In a radio-controlled amphibious car, this coupling joins an axle's input shaft to a short cardan shaft and carries up to 1.4 N m in wet, greased surroundings. Measured back from the joint's centre, the 5 mm input shaft ends at 4.5 mm, has a flat 0.5 mm deep from there to 10.5 mm, and runs in a bearing whose face lies at 11 mm and whose inner ring is 6.9 mm across; the cardan ends in a 7 mm ball, faced off 3 mm beyond its centre, with a hardened cross pin 2 mm in diameter and 10 mm long. The joint bends about 6° and must let the pin slide 0.5 mm each way as the chassis flexes; two are needed a year.

The pin both drives and slides, so its contact decides the material. At a mean wall radius of 4.3 mm, 1.4 N m puts 1.4 / (2 × 0.0043) = 163 N on each side, along a narrow line. I turn the cup from 420 stainless and harden it to 46 HRC after milling.

- **Socket:** a 7.2 mm bore gives the ball 0.1 mm all round. It is 4 mm deep behind the centre, which leaves 1 mm beyond the faced ball.
- **Slots:** 3.15 mm long and 2.15 mm wide, with round ends. While it drives, the 2 mm pin lies against a flank that is straight for 3.15 − 2.15 = 1 mm, so it slides 0.5 mm each way: just enough, with nothing to spare. Unloaded and centred, it has 0.57 mm. They are closed toward the mouth, so the pin can't leave.
- **Outside:** 10 mm, flush with the pin's ends.
- **Shaft end:** a 5.02 mm bore and an M2.5 set screw, 7.5 mm behind the centre, on the shaft's flat; its grip at 1.4 N m is to be tested. The last 0.5 mm is reduced to 6.8 mm, so it touches only the bearing's inner ring.

Turning, boring and reaming in one chucking keeps socket and shaft in line.

The part in build123d (millimetres):

```python
"""Pinion cup."""

from build123d import *

SHAFT_D = 5
SET_SCREW = 2.5
SHOULDER_D = 6.8  # bears on a 685's inner ring only
CUP_D, CUP_BORE, CUP_MOUTH, CUP_DEPTH, CROSS_PIN = 10, 7.2, 2.5, 4, 2
CUP_LEAD = (0.3, 0.3)
CARDAN_SLOT = (CROSS_PIN + 1.15, CROSS_PIN + 0.15)  # the cardans plunge in the pinions' hardened cups as the chassis flexes
CARDAN_CUP_L = 11
CARDAN_SCREW = 7.5
ADD, CUT = Mode.ADD, Mode.SUBTRACT
ON_BASE = (Align.CENTER, Align.CENTER, Align.MIN)


def pin(d, start, end, mode=ADD):
    """A cylinder from one point to another."""
    way = Vector(end) - Vector(start)
    with Locations(Plane(start, z_dir=way)):
        Cylinder(d / 2, way.length, align=ON_BASE, mode=mode)


def disc(d, z0, z1, mode=ADD, at=(0, 0)):
    pin(d, (*at, z0), (*at, z1), mode)


def outline(points, plane=Plane.XY):
    with BuildSketch(plane) as sketch:
        with BuildLine():
            Polyline(*points, close=True)
        make_face()
    return sketch.sketch


def turned(profile, mode=ADD):
    """Revolves (radius, z) corners about z."""
    revolve(outline(profile, Plane.XZ), Axis.Z, mode=mode)


def cup(tail, lead=CUP_LEAD):
    """A cup's section, mouth at +z, followed by the corners of its tail."""
    return [(0, -CUP_DEPTH), (CUP_BORE / 2, -CUP_DEPTH), (CUP_BORE / 2, CUP_MOUTH - lead[1]), (CUP_BORE / 2 + lead[0], CUP_MOUTH), (CUP_D / 2, CUP_MOUTH), *tail]


CARDAN_CUP = cup([(CUP_D / 2, 0.5 - CARDAN_CUP_L), (SHOULDER_D / 2, 0.5 - CARDAN_CUP_L), (SHOULDER_D / 2, -CARDAN_CUP_L), (0, -CARDAN_CUP_L)])


def shaft_cup():
    """A cup that a set screw holds on the flat of a 5 mm shaft."""
    turned(CARDAN_CUP)
    disc(SHAFT_D + 0.02, -CARDAN_CUP_L, 0, CUT)
    pin(SET_SCREW, (0, 0, -CARDAN_SCREW), (0, CUP_D, -CARDAN_SCREW), CUT)


with BuildPart() as hub:
    shaft_cup()
    with BuildSketch(Plane.YZ):
        SlotOverall(*CARDAN_SLOT, rotation=90)
    extrude(amount=CUP_D, both=True, mode=CUT)

result = hub.part
```
